This part carries a small air gripper and is also its cylinder. We need 3,000 a year. Datum: the rear face, on the centre axis.

- **Mounting:** a 10 mm clamp behind, 15 mm deep; or two M4 through-screws 16 mm apart.
- **Air:** 8 bar at most, M5 fittings at the rear end and on one face. The rear one seals on a 3.5 x 1 O-ring.
- **13.5 ahead:** two opposed 12 mm pistons slide crosswise, entering from the sides. Their seal lips are 12.4 free and work up to 9.65 from the axis.
- **31 ahead, 10.5 either side:** 3 m6 x 14 dowels carry 8 mm thick jaws, 170 N each. The jaws' tails reach back over the pistons and swing 16° outward.
- **Jaw stops:** open, 10.5 from the axis, where the tail's root bulges 0.6 inward from 25 ahead; shut, 27 ahead.

Keep within 17 mm thick and 46 mm ahead. Two million cycles.

Shank, body and nose share one axis, so I turn them from aluminium bar, 30 mm across, and mill two flats 15 mm apart. That leaves 1.5 mm of wall beside the 12 mm bore. Hard anodising gives pistons and seals a wearing surface.

An 8.15 mm slot guides the jaws and closes to about 8.12 under the anodising. Its floor, 27 mm ahead, is the closing stop. Side channels 8.3 mm wide clear the tails, and their floors at 10.5 mm are the opening stop. From 23 mm ahead the floor steps down 1 mm, clear of the tail's root.

The channels cut into the bore, so their edges stand back 0.4 mm and end in a 30° ramp that leads the seal lip in. The relief starts about 9.8 mm out, beyond the seal's travel.

The dowel seats are reamed to 2.99 mm for a press fit and end on a shoulder, with a 2 mm hole for a punch. A 2.5 mm airway joins both ports to the bore.

The model, in OpenSCAD:

```openscad
// Body.

$fn = 96;

BODY_D = 30;
BODY_L = 42.5;
BODY_T = 15;  // across the flats
NOSE_R = 8;
REAR_CHAMFER = 1;
SHANK_D = 10;  // for the 10 mm clamps of a tool frame
SHANK_L = 15;
SHANK_CHAMFER = 0.5;
SHANK_ROOT_R = 0.5;
MOUNT_X = 4;
MOUNT_PITCH = 16;
MOUNT_D = 4.3;  // close clearance for M4, ISO 273
MOUNT_CHAMFER = 0.2;
LEAD_IN = 0.3;  // on pin holes
SLOT_W = 8.15;  // guides both jaws, before anodising
SLOT_X = 27;  // its floor stops the heels
CHANNEL_W = 8.3;  // clears the tails
CHANNEL_Y = 10.5;  // its floor stops the tails
CHANNEL_R = 3;
STEP_X = 23;  // from here to the slot the floor steps down, clear of the tail's root
STEP_DEPTH = 1;
BORE_D = 12;  // H7 over the hard anodising, on which seals and pistons run
BORE_X = 13.5;
BORE_HALF = 12.8;  // from the middle to the lead-in; the mouth is 12.9 at its narrowest, for a lip of 12.4
BORE_LEAD_ANGLE = 30;  // lets the seal lip in
EASE = 0.4;  // each channel's edges stand back this far from the bore, twice what the lip can swell
EASE_W = 6;  // the relief is a curved slot of this width
EASE_R = (BORE_D - EASE_W) / 2 + EASE;
EASE_ARC = 72;  // it runs out well past both corners of the channel
PORT_D = 5;  // M5 x 0.8 pneumatic port
PORT_PITCH = 0.8;
PORT_CORE = PORT_D - PORT_PITCH;
PORT_X = 4;
PORT_CHAMFER = 0.1;  // past the thread's roots; it leaves the washer its seat
PORT_THREAD_L = 7;
PORT_DRILL_L = 8.5;
GLAND_D = 5.2;  // recess in the shank port; it squeezes the barb's O-ring by 20%
GLAND_L = 1.3;
GLAND_LEAD = 0.35;  // length of its lead-in
AIRWAY_D = 2.5;  // from the shank port to the middle of the bore
DRILL_POINT = 140;
PIVOT_X = 31;
PIVOT_Y = 10.5;
PIN_L = 14;
PIN_SUNK = 0.2;  // below the face, when it stands on its shoulder
PIN_SEAT_D = 2.99;  // reamed P7 for the press fit, 0.008 to 0.024 tight
KNOCK_OUT_D = 2;  // through the shoulder, for a punch

EPS = 0.01;
radius = BODY_D / 2;

MOUNTS = [for (side = [1, -1]) [MOUNT_X, side * MOUNT_PITCH / 2]];
PIVOTS = [for (side = [1, -1]) [PIVOT_X, side * PIVOT_Y]];

function arc(centre, r, from, to, steps = 24) =
    [for (i = [0:steps]) let (a = from + (to - from) * i / steps) centre + r * [cos(a), sin(a)]];

// M5 port, mouth at the origin and the hole toward -Z; the thread begins under the gland, if it has one.
module port(gland) {
    top = gland ? -GLAND_L : 0;
    lead_r = GLAND_D / 2 + GLAND_LEAD * tan(BORE_LEAD_ANGLE);
    chamfer_r = PORT_D / 2 + PORT_CHAMFER;
    mouth = gland
        ? [[PORT_D / 2, top], [GLAND_D / 2, top], [GLAND_D / 2, -GLAND_LEAD], [lead_r, 0], [lead_r, EPS]]
        : [[PORT_D / 2, -PORT_CHAMFER], [chamfer_r, 0], [chamfer_r, EPS]];
    rotate_extrude()
        polygon(concat(
            [
                [0, EPS],
                [0, top - PORT_DRILL_L - PORT_CORE / 2 / tan(DRILL_POINT / 2)],
                [PORT_CORE / 2, top - PORT_DRILL_L],
                [PORT_CORE / 2, top - PORT_THREAD_L],
                [PORT_D / 2, top - PORT_THREAD_L]
            ],
            mouth
        ));
}

// 45 degree chamfer on a hole whose mouth is at the origin
module hole_chamfer(d, size) {
    translate([0, 0, -size])
        cylinder(h = size + EPS, d1 = d, d2 = d + 2 * (size + EPS));
}

module blank() {
    rotate([0, 90, 0])
        rotate_extrude($fn = 192)
            polygon(concat(
                [
                    [0, -SHANK_L],
                    [SHANK_D / 2 - SHANK_CHAMFER, -SHANK_L],
                    [SHANK_D / 2, -SHANK_L + SHANK_CHAMFER]
                ],
                arc([SHANK_D / 2 + SHANK_ROOT_R, -SHANK_ROOT_R], SHANK_ROOT_R, 180, 90),
                [[radius - REAR_CHAMFER, 0], [radius, REAR_CHAMFER]],
                arc([radius - NOSE_R, BODY_L - NOSE_R], NOSE_R, 0, 90),
                [[0, BODY_L]]
            ));
}

module bore() {
    mouth = BORE_D / 2 + (radius + EPS - BORE_HALF) * tan(BORE_LEAD_ANGLE);
    translate([BORE_X, 0, 0])
        rotate([-90, 0, 0])
            rotate_extrude()
                polygon([
                    [0, -radius - EPS],
                    [mouth, -radius - EPS],
                    [BORE_D / 2, -BORE_HALF],
                    [BORE_D / 2, BORE_HALF],
                    [mouth, radius + EPS],
                    [0, radius + EPS]
                ]);
}

// channel with its floor at z = 0, from x = 0
module channel(length) {
    linear_extrude(radius)
        offset(r = CHANNEL_R)
            translate([CHANNEL_R, CHANNEL_R - CHANNEL_W / 2])
                square([length - 2 * CHANNEL_R, CHANNEL_W - 2 * CHANNEL_R]);
}

module relief_half_section() {
    polygon([
        [0, -2 * EASE],
        [EASE_W / 2 - 2 * EASE * tan(BORE_LEAD_ANGLE), -2 * EASE],
        [EASE_W / 2, 0],
        [EASE_W / 2, radius],
        [0, radius]
    ]);
}

// curved slot around the Z axis, with a ramp below z = 0
module relief() {
    rotate([0, 0, -EASE_ARC / 2])
        rotate_extrude(angle = EASE_ARC)
            translate([EASE_R, 0]) {
                relief_half_section();
                mirror([1, 0]) relief_half_section();
            }
    for (end = [-1, 1])
        rotate([0, 0, end * EASE_ARC / 2])
            translate([EASE_R, 0, 0])
                rotate_extrude()
                    relief_half_section();
}

difference() {
    // turned blank
    intersection() {
        blank();
        // flats
        translate([-SHANK_L - EPS, -radius - EPS, -BODY_T / 2])
            cube([SHANK_L + BODY_L + 2 * EPS, BODY_D + 2 * EPS, BODY_T]);
    }

    // mounting holes, chamfered on both flats
    for (p = MOUNTS)
        translate(p) {
            cylinder(h = BODY_T + 2 * EPS, d = MOUNT_D, center = true);
            for (flat = [0, 1])
                mirror([0, 0, flat])
                    translate([0, 0, BODY_T / 2])
                        hole_chamfer(MOUNT_D, MOUNT_CHAMFER);
        }

    // pin seats, with a shoulder in the far cheek
    for (p = PIVOTS)
        translate([p[0], p[1], BODY_T / 2]) {
            translate([0, 0, -PIN_SUNK - PIN_L])
                cylinder(h = PIN_SUNK + PIN_L + EPS, d = PIN_SEAT_D);
            hole_chamfer(PIN_SEAT_D, LEAD_IN);
            translate([0, 0, -BODY_T - EPS])
                cylinder(h = BODY_T + 2 * EPS, d = KNOCK_OUT_D);
        }

    // cylinder bore, with a lead-in at each flank
    bore();

    // shank port, face port and the airway that joins them to the bore
    translate([-SHANK_L, 0, 0])
        rotate([0, -90, 0])
            port(gland = true);
    translate([PORT_X, 0, BODY_T / 2])
        port(gland = false);
    translate([-SHANK_L, 0, 0])
        rotate([0, 90, 0])
            cylinder(h = SHANK_L + BORE_X, d = AIRWAY_D);

    // jaw slot through the nose
    translate([SLOT_X, -radius - EPS, -SLOT_W / 2])
        cube([BODY_L - SLOT_X + EPS, BODY_D + 2 * EPS, SLOT_W]);

    for (side = [1, -1]) {
        // tail channel from the slot to the bore, and the step in its floor
        for (c = [[BORE_X - CHANNEL_R, CHANNEL_Y], [STEP_X, CHANNEL_Y - STEP_DEPTH]])
            translate([c[0], side * c[1], 0])
                rotate([-side * 90, 0, 0])
                    channel(SLOT_X + CHANNEL_R - c[0]);

        // the seal's lip passes the channel on its way in: the edges are relieved, and a ramp leads it back into the bore
        translate([BORE_X, side * CHANNEL_Y, 0])
            rotate([-side * 90, 0, 0])
                relief();
    }
}
```
